Please design the screwed back of a wristwatch, with a window onto the winding rotor. Datum: the face that seats on the case; heights run inward.

- Case: M31 x 0.5 internal thread from 0.6 to 2.85 mm. In front of it is a counterbore 34.1 mm across and 0.6 mm deep, for a 32 x 0.8 mm O-ring. The rear face of the case has room for 36 mm.
- Window: round glass, 22.2 x 1.2 mm, in a hard ring gasket 1.0 mm high that must be squeezed to 0.55 mm radially.
- Works: the rotor sweeps 25.4 mm across, down to 1.05 mm; its bearing, 4 mm across, reaches down to 0.85 mm. A 25.6 mm bridge begins at 2.1 mm. A plastic spacer lies over the thread at 2.8 mm.

Water at 5 bar puts 190 N on the glass. The back lies on wet skin, may stand 2 mm behind the datum, and is opened with a case wrench. 20,000 a year.

The thread, the O-ring's shoulder and the seating face must run true to one another, so they are turned in one chucking from heavy 316 tube. Tube also saves boring out the middle.

The spigot is 2.7 mm high, 0.1 mm short of the spacer. Its 28.2 mm bore gives the rotor 1.4 mm all round. A relief 0.9 mm wide lets the threading tool run out. The O-ring hugs a 32 mm shoulder and is squeezed from 0.8 to 0.6 mm when the rim meets the case.

The glass enters from outside into a 23.3 mm seat, which leaves the gasket its 0.55 mm. It rests on a sill 0.6 mm thick with a 20.4 mm opening, so water presses it home. The 190 N is 2.9 N per mm of sill; 1.1 mm out, that bends it at about 50 MPa.

The rim is 35.5 mm across and 1.5 mm thick. Six milled notches, 0.7 mm deep, take the wrench.

The model, in CadQuery:

```python
"""Case back."""

import cadquery as cq

LEAD_IN = 0.25
GLAND = 0.55
THREAD_D = 31
BACK_D, BACK_T, BACK_BORE, SPIGOT_H, RELIEF_D, RELIEF_W, SHOULDER_D, SHOULDER_H = 35.5, 1.5, 28.2, 2.7, 30.3, 0.9, 32, 0.35
WINDOW_D, WINDOW_T, SILL_D, SILL_Z, NOTCHES, NOTCH_R, NOTCH_D, NOTCH_H = 22.2, 1.2, 20.4, 0.3, 6, 17.5, 3, 0.7

seat, rim, thread, run_out = WINDOW_D / 2 + GLAND, BACK_D / 2, THREAD_D / 2, SHOULDER_H + RELIEF_W
back = (
    cq.Workplane("XZ")
    .polyline([
        (seat, LEAD_IN - BACK_T), (seat + 0.15, -BACK_T), (rim - 0.7, -BACK_T), (rim, 0.7 - BACK_T), (rim, 0),
        (SHOULDER_D / 2, 0), (SHOULDER_D / 2, SHOULDER_H), (RELIEF_D / 2, SHOULDER_H), (RELIEF_D / 2, run_out),  # the seal hugs this shoulder
        (thread, run_out), (thread, SPIGOT_H - 0.3), (thread - 0.3, SPIGOT_H), (BACK_BORE / 2, SPIGOT_H), (BACK_BORE / 2, SILL_Z),
        (SILL_D / 2, SILL_Z), (SILL_D / 2, WINDOW_T - BACK_T), (seat, WINDOW_T - BACK_T),
    ])
    .close()
    .revolve(360, (0, 0, 0), (0, 1, 0))
)

notches = (  # for the case wrench
    cq.Workplane("XY", origin=(0, 0, -BACK_T))
    .polarArray(NOTCH_R, 0, 360, NOTCHES)
    .circle(NOTCH_D / 2)
    .extrude(NOTCH_H)
)

result = back.cut(notches)
```
